Each of our gas flow probes carries two temperature elements, and each needs a closed cover that keeps gas out but lets heat through. At 3,000 probes a year that makes 6,000 covers.

The datum is the lower face of the probe's 316L bulkhead. The cover enters a socket there, 4.05 mm in diameter and 3 mm deep. A 3 mm hole for the leads continues above it. The element is a ceramic rod, 2.8 mm in diameter and 12 mm long, with its centre 20 mm below the datum. The surrounding guard ends 36 mm below the datum.

One element runs 32 K above the gas, and little of its heat may escape up the cover. The gas is at 25 bar, 37.5 bar in the proof test, and -40 to 200 °C.

Heat should leave through the side, so the wall is thin: 4 mm outside, 3 mm bore. The element has 0.1 mm all round for cement. At 37.5 bar the wall sees 3.75 x 4 / (2 x 0.5) = 15 MPa, little for 316L, which also welds to the bulkhead.

The length is 31 mm: 3 mm in the socket and 28 mm in the gas. The bore stops 2 mm short of the tip. An element resting on that floor is centred 20 mm below the datum, and 14 mm of bare tube remains above it. That tube conducts 16 W/mK x 5.5 mm² x 32 K / 14 mm = 0.20 W.

I turn it from round bar and drill it from the open end, so the tip needs no weld. The hole is 29 mm deep, just under ten diameters. The tip's edge is rounded to 1.5 mm.

CAD program (CadQuery, mm):

```python
"""Sheath. z runs up from the outside of the closed tip to the open end; the bulkhead's lower face is at z = 28."""

import cadquery as cq

SHEATH_D = 4
SHEATH_BORE = 3
SHEATH_L = 31
SHEATH_R = 1.5


sheath = (
    cq.Workplane("XZ")
    .moveTo(0, 0)
    .lineTo(SHEATH_D / 2 - SHEATH_R, 0)
    .tangentArcPoint((SHEATH_D / 2, SHEATH_R), relative=False)
    .lineTo(SHEATH_D / 2, SHEATH_L)
    .lineTo(SHEATH_BORE / 2, SHEATH_L)
    .lineTo(SHEATH_BORE / 2, SHEATH_D / 2)
    .lineTo(0, SHEATH_D / 2)
    .close()
    .revolve(360, (0, 0, 0), (0, 1, 0))
)

result = sheath
```
